A robot joint's motor drives a strain wave gear at up to 3,630 rpm with about 2.5 N m, and a 19 mm cable tube must pass through the middle of whatever links them. Measured from the rear face of the front bearing, the parts on it going back are a rotor (34 mm bore, 5.5 to 22.5 mm), a second bearing (26.5 to 33.5 mm), a brake hub (24 mm bore with a flat, 37.6 to 46 mm) and an encoder ring (23 mm bore, 51 to 55 mm). Going forward are the 7 mm wide bearing itself, a 25 mm lip seal (8 to 12 mm), the wave generator (24 mm bore with a flat, 21.5 to 34.5 mm) and a 22 mm lip seal (36 to 40 mm), where the room ends; both bearings have 25 mm bores.

Torque is no problem: 2.5 N m in a 24 mm shaft with a 20 mm bore gives about 1.8 MPa. The bore comes from the cable tube, with 0.5 mm of air all round, and the steps come from the parts.

I use C45 because the two seal lips need a hard track and this steel takes induction hardening. It is turned with the bore still undersize, since the 1 mm wall under the front lip would warp in hardening. After hardening it is bored to 20 mm, then ground on the bearing and press seats and plunge-ground on both seal tracks, because turning marks would pump grease past the lips.

Diameters fall from a 37 mm collar, which stops the rotor, towards both ends, so every part slides on from its own side. Low shoulders stop the bearings' inner rings only. Brake hub and wave generator are pressed on, but each seat starts with a slightly smaller lead. The part finds its 0.4 mm deep flat there before the press bites. The front end stops 0.7 mm short of the floor.

CAD program (CadQuery, mm):

```python
"""Large motor shaft. z points forward, and the rear face of the front bearing lies at z = 37."""

import cadquery as cq

PILOT_PLAY = 0.02
BOND_PLAY = 0.02
SLIP_PLAY = 0.005
K5 = 0.003
DRIVE_FLAT = 0.4
ENCODER_RING = 4
RING_ROOM = 0.5

gear_face = 73
cam_width = 13
nose_r, hub_press = 11, 0.022
seal_width = 4
barrel_back = 0
stator_front, winding = 35, 3.5
shaft_r, inner_ring_r, bearing_width = 12.5, 14.4, 7
rear_bearing, front_bearing, rotor_seat_r, shaft_bore_r = 3.5, 37, 17, 10
brake_back = -13.5

nose_floor = gear_face + seal_width
hub_r = shaft_r - 0.5
cam_front = gear_face - 1.5
cam_back = cam_front - cam_width
motor_ring = brake_back - RING_ROOM - ENCODER_RING

# From the rear: seats of encoder ring, brake hub, bearing, rotor, bearing with seal track, wave generator, nose seal.
# Brake hub and wave generator slide over a lead and find their flats before the press bites.
ring_seat, hub, collar, rotor = hub_r - 0.5 - SLIP_PLAY, hub_r + hub_press, inner_ring_r - 0.2, rotor_seat_r - BOND_PLAY
journal, lead, nose = shaft_r + K5, hub_r - PILOT_PLAY, nose_floor - 0.7
rear_stop, rotor_stop = rear_bearing + bearing_width, stator_front - winding

profile = [
    (shaft_bore_r, motor_ring),
    (ring_seat - 0.3, motor_ring), (ring_seat, motor_ring + 0.3),
    (ring_seat, brake_back),
    (lead - 0.25, brake_back), (lead, brake_back + 0.25),
    (lead, barrel_back - 7.5), (hub, barrel_back - 7),
    (hub, barrel_back),
    (journal - 0.25, barrel_back), (journal, barrel_back + 0.25),
    (journal, rear_stop), (collar, rear_stop),
    (collar, rear_stop + 1),
    (rotor - 0.5, rear_stop + 1), (rotor, rear_stop + 1.5),
    (rotor, rotor_stop), (rotor_seat_r + 1.5, rotor_stop),
    (rotor_seat_r + 1.5, rotor_stop + 2), (collar, rotor_stop + 2),
    (collar, front_bearing), (journal, front_bearing),
    (journal, cam_back - 0.25), (journal - 0.25, cam_back),
    (hub, cam_back),
    (hub, cam_front - 2.5), (lead, cam_front - 2),
    (lead, cam_front - 0.25), (lead - 0.25, cam_front),
    (nose_r, cam_front),
    (nose_r, nose - 0.4), (nose_r - 0.4, nose),
    (shaft_bore_r, nose),
]

shaft = cq.Workplane("XZ").polyline(profile).close().revolve(360, (0, 0, 0), (0, 1, 0))

# From and to, of the flats that drive the brake hub and the wave generator.
shaft_flats = (brake_back, barrel_back - 0.3), (cam_back + 0.3, cam_front)

for z0, z1 in shaft_flats:
    drive_flat = (
        cq.Workplane("XY", origin=(hub_r - DRIVE_FLAT, 0, z0))
        .box(2 * DRIVE_FLAT, 0.7 * hub_r, z1 - z0, centered=(False, True, False))
    )
    shaft = shaft.cut(drive_flat)

result = shaft
```
